In a push screwdriver two toothed nuts lie end to end, and a pawl over each holds it or lets it idle. Distances run along the tool from the plane between the nuts, heights from the axis.

- Teeth: 13.9 mm across, from 1.3 to 6.8. A flat flank bears 1.6 mm beside the centre plane, with 794 N.
- Behind them the nut's hub is 11 mm across.
- The pawl rests on a floor 5.8 high, in a window 11.6 wide. The floor is open over the middle 8 mm. A cross notch from 13.65 to 16.15 gives a pivot.
- A leaf spring 8 mm wide presses from above with about 2 N: at 9.4 or 14 to engage, at 18.6 to lift.
- A cover of 21 mm bore limits the lift.
- The other pawl works beyond the plane.
- Greased; 20,000 a year.

A see-saw needs no pin and no spring of its own, so the pawl is one flat stamping: 1 mm C45, hardened, with 0.5 mm corners.

Ears 14.5 mm wide lie in the notch, and the pawl rocks on their outer edge. A finger reaches 14.5 mm from there to the teeth. It bites 0.96 mm deep over 4.8 mm: 794 / 4.61 = 172 MPa. The finger's other edge lies along the window's wall, so the load goes through it as compression, not bending.

Pressed on its 3.1 mm tail, the pawl tips about 8 degrees, until the finger meets the cover. At the near end of the teeth, 9.2 mm from the pivot, it rises 1.3 mm and clears them by about 0.3.

The tail dips as the finger rises. It is forked, with a 4.2 mm gap, so its tines pass on either side of the nut's hub.

CAD program (FreeCAD, mm):

```python
"""Pawl. x = 0 is its pivot, 16 mm from the plane between the nuts, which lies toward -x; z = 0 is the window's floor, 5.8 mm above the axis."""

import FreeCAD as App
import Part
from FreeCAD import Vector

PLAY = 0.1
WINDOW_W = 11.6
PAWL_T = 1
PAWL_W = WINDOW_W - 2 * PLAY
PAWL_L = 8.6
PAWL_R = 0.5
EAR_W, EAR_L, TAIL_W, TAIL_L, FINGER_L, FINGER_AT = 14.5, 2.1, 7.2, 3.1, 14.5, 1.5
FORK_W = 4.2  # the tail is forked, and dips on either side of the nut's hub

# It rocks on the ears' edge at x = 0: pressed ahead of it the finger bites, pressed on the tail it lifts
side = [(0, FORK_W / 2), (TAIL_L, FORK_W / 2), (TAIL_L, TAIL_W / 2), (0, TAIL_W / 2), (0, EAR_W / 2), (-EAR_L, EAR_W / 2), (-EAR_L, PAWL_W / 2)]
finger = [(-PAWL_L, PAWL_W / 2), (-PAWL_L, -FINGER_AT), (-FINGER_L, -FINGER_AT), (-FINGER_L, -PAWL_W / 2)]
outline = [*side, *finger, *[(x, -y) for x, y in reversed(side)]]
wire = Part.makePolygon([Vector(x, y, 0) for x, y in [*outline, outline[0]]])
pawl = Part.Face(wire).extrude(Vector(0, 0, PAWL_T))
upright = [e for e in pawl.Edges if e.BoundBox.ZLength > PAWL_T / 2]
pawl = pawl.makeFillet(PAWL_R, upright)

result = pawl
Part.show(result)
```
